A mixer's clamping plate slides on two upright posts. Raised, it leaves the shorter one and hangs on this one while it is swung aside.

Datum: the post's foot.

- Foot stands in a 23 mm seat, 5 mm deep, and is pulled down by an M6 bolt that reaches 11.4 mm into it.
- A clamp bracket with a 22.3 mm slot grips it from 71 to 87 mm.
- Plastic sleeves in the plate, 25 mm long, slide on it; their bore is 22.55 mm at the outer end and widens to 23.2 mm at the inner. Their outer ends lie 28.5 mm above and 37.5 mm below the axis of the plate's 6 mm locking stud.
- The other post stands 344 mm away and ends at 313 mm; the raised plate must clear it by 3 mm and rest there without being tightened.
- The plate weighs 3.2 kg, centred 172 mm from the post.
- At most 430 mm long; wiped with ethanol; 1,000 a year.

The plate's lower sleeve must pass above 313 mm, so the stud rests at 357 mm: 357 - 37.5 = 319.5, which would clear by 6.5 mm if the plate were level. I cut a groove whose lower shoulder is at 354 mm, and the 6 mm stud sits on it.

The plate does not hang level, though. Its sleeves have 0.325 mm of play on the post over a length of 66 mm, so at the other post it droops by 344 x 0.325 / 66 = 1.7 mm and clears by 4.8 mm. With the groove 3 mm lower it would clear by only 1.8 mm, not 3 mm.

The groove is 19.5 mm in diameter, 1.36 mm deep, and 18 mm wide, so the stud finds it without exact aim. Above it the post goes on for 18 mm. The upper sleeve's outer end, at 385.5 mm, bears there on the full diameter, and the post ends at 390.

A square upper shoulder would not do: when the plate is lifted with its far end leading, the upper sleeve's edge tips about 0.4 mm into the groove and would catch under the shoulder. So a slim taper is turned there, from 21 mm in diameter at the groove to the full 22.2 mm 12 mm higher, which is 1.5 mm below where the sleeve bears. For each millimetre of lift it pushes the edge out by 0.05 mm, and so lowers the far end by 344 x 0.05 / 66 = 0.3 mm. Above 66 / 344 = 0.19 mm the far end would have to sink while the hand lifts it, and the sleeve would jam.

Lifted by its far end alone, the plate would bind even on plain bar: each further newton there presses both sleeves on the post with 344 / 66 = 5.2 N, and at a friction of 0.2 they hold the plate back with 2 x 0.2 x 5.2 = 2.1 N. So it has to be lifted with a hand at each end, which the instructions must say; the taper lets the far hand lead.

Stock stainless bar of 22.2 mm (7/8 inch) fits sleeves and bracket without turning its length, and stands ethanol. The plate's moment, 31 N x 172 mm = 5.3 N m, would give less than 8 MPa even if all of it acted at the groove.

A lathe cuts the groove and its taper, a 1.5 mm lead-in chamfer on top for the sleeves, and an M6 thread 18 mm deep in the foot.

The model, in CadQuery:

```python
"""Tall post."""

import cadquery as cq

INCH = 25.4
POST_D = 7 / 8 * INCH
TALL_L = 390
POST_CHAMFER = 1.5
GROOVE_D, GROOVE_W, GROOVE_BELOW_TOP = 19.5, 18, 18
TAPER_D, TAPER_L = 21, 12  # from the groove's upper shoulder to the full diameter
POST_TAP = 18


def make_post(length):
    return (
        cq.Workplane("XY")
        .circle(POST_D / 2)
        .extrude(length)
        .faces(">Z")
        .edges()
        .chamfer(POST_CHAMFER)
        .faces("<Z")
        .edges()
        .chamfer(0.5)
        .cut(cq.Workplane("XY").circle(3).extrude(POST_TAP))
        .cut(cq.Workplane("XY").circle(2.5).extrude(POST_TAP + 3))
    )


groove = (
    cq.Workplane("XY", origin=(0, 0, TALL_L - GROOVE_BELOW_TOP))
    .circle(POST_D)
    .circle(GROOVE_D / 2)
    .extrude(-GROOVE_W)
)

# Leads the upper sleeve's edge out of the groove; the slope runs on past the post's surface
taper = (
    cq.Workplane("XZ", origin=(0, 0, TALL_L - GROOVE_BELOW_TOP))
    .polyline([(TAPER_D / 2, 0), (POST_D, 0), (POST_D - TAPER_D / 2, 2 * TAPER_L)])
    .close()
    .revolve(360, (0, 0, 0), (0, 1, 0))
)

result = make_post(TALL_L).cut(groove).cut(taper)
```
